Low side rails keep crates from sliding off a robot's deck, and these uprights fill them, ten to a side at 50 mm pitch. From the underside of the rail's 15 mm wide top bar, two level cross wires of 5 mm run 97 and 160 mm further down. They reach 515 mm from post to post with no other hold on the robot; the uprights lie against their outer side. If a 150 kg load is thrown sideways at half a g and bears on eight uprights, each takes 92 N, at worst at the upper cross wire, where a crate lower than the top bar bears. They live outdoors in rain and mud. With 20 on a robot, that makes 6,000 a year.

At 6,000 a year the piece should need one cut and nothing else, so it is a plain length of straightened round wire with square ends.

The free span to size for is the 97 mm under the top bar. Only its upper end is truly held. The cross wires can't prop the uprights in the middle: sharing 8 x 92 = 736 N, each would be bent by 368 x 515/12 = 15.8 N m and see about 1,290 MPa. So the upright is a cantilever, and 92 N at the upper cross wire bends it by 92 x 97 = 8.9 N m. A 4 mm wire has a section modulus of 6.3 mm³ and would see about 1,420 MPa. In S355 that is four times yield. So the wire is 7 mm thick: with 33.7 mm³ it sees about 265 MPa, three quarters of yield. It still fits under the top bar, which reaches 7.5 mm out from the cross wires' outer side.

The length is 165 mm. The upper end butts against the top bar, and the lower end runs 5 mm past the centre of the lower cross wire, so the weld there isn't on the cut edge. The upper end is MIG welded all round, since that weld carries the whole 8.9 N m. The crossings are resistance welded, which needs no filler or preparation, and the finished rail is powder coated.

The part in CadQuery (millimetres):

```python
"""Rail wire. Its lower end lies on z = 0, and the top bar's underside is at z = 165."""

import cadquery as cq

RAIL_TUBE, RAIL_Z = (15, 15, 1.5), (413, 640)
RAIL_CROSS_D = 5
RAIL_WIRE_D = 7  # a cantilever from the top bar: the mesh's 4 mm wire would bend
RAIL_CROSS_Z = (465, 528)


def span(pair):
    return pair[1] - pair[0]


def wire(d, length):
    return cq.Workplane("XY").circle(d / 2).extrude(length)


RAIL_WIRE_Z = (RAIL_CROSS_Z[0] - RAIL_CROSS_D, RAIL_Z[1] - RAIL_TUBE[0])

result = wire(RAIL_WIRE_D, span(RAIL_WIRE_Z))
```
